The infrared receiver of a toy pistol looks out through a round hole in the front. Please design the dark window that hides it and keeps fingers out, but passes its 940 nm light.

Take the ring's outer face as datum, depth counted inward. The hole is 9.6 mm across and goes through a wall 1.4 mm thick. Behind the wall the ring is hollow, 13 mm across at the wall's inner face, and the receiver's lens begins 12.6 mm from the datum. The window goes in from behind and is cemented there by hand, without a jig. It should not stand out of the hole, where it would get scratched. 60,000 a year, for indoor play.

Since it goes in from behind, the window is a disc with a step. The disc, 12 mm across and 1.2 mm thick, drops into the 13 mm hollow with half a millimetre to spare all round. It overlaps the 9.6 mm hole by 1.2 mm, and that ledge takes the cement.

The step is 9.3 mm across and enters the hole with 0.15 mm of play, so it centres the window without a jig. It is 0.8 mm high in a wall of 1.4 mm, which leaves the front face 0.6 mm below the ring's, out of reach of a table top.

The material is polycarbonate dyed to pass infrared and look nearly black. It is injection moulded and parted at the back of the disc, so the parting edge is hidden.

The model, in FreeCAD:

```python
"""Filter window. z = 0 is the disc's front face, which lies against the wall's inner face, 1.4 mm behind the datum; z runs outward."""

import FreeCAD as App
import Part
from FreeCAD import Vector

GAP = 0.15  # between mouldings that lie in one another
FILTER_D = 12
FILTER_THICK = 1.2


def peg(at, diameter, z0, z1):
    """A round along z with this diameter, from z0 to z1."""
    return Part.makeCylinder(diameter / 2, z1 - z0, Vector(*at, z0))


disc = peg((0, 0), FILTER_D, -FILTER_THICK, 0)
boss = peg((0, 0), FILTER_D - 2.4 - 2 * GAP, 0, 0.8)

result = disc.fuse(boss).removeSplitter()
Part.show(result)
```
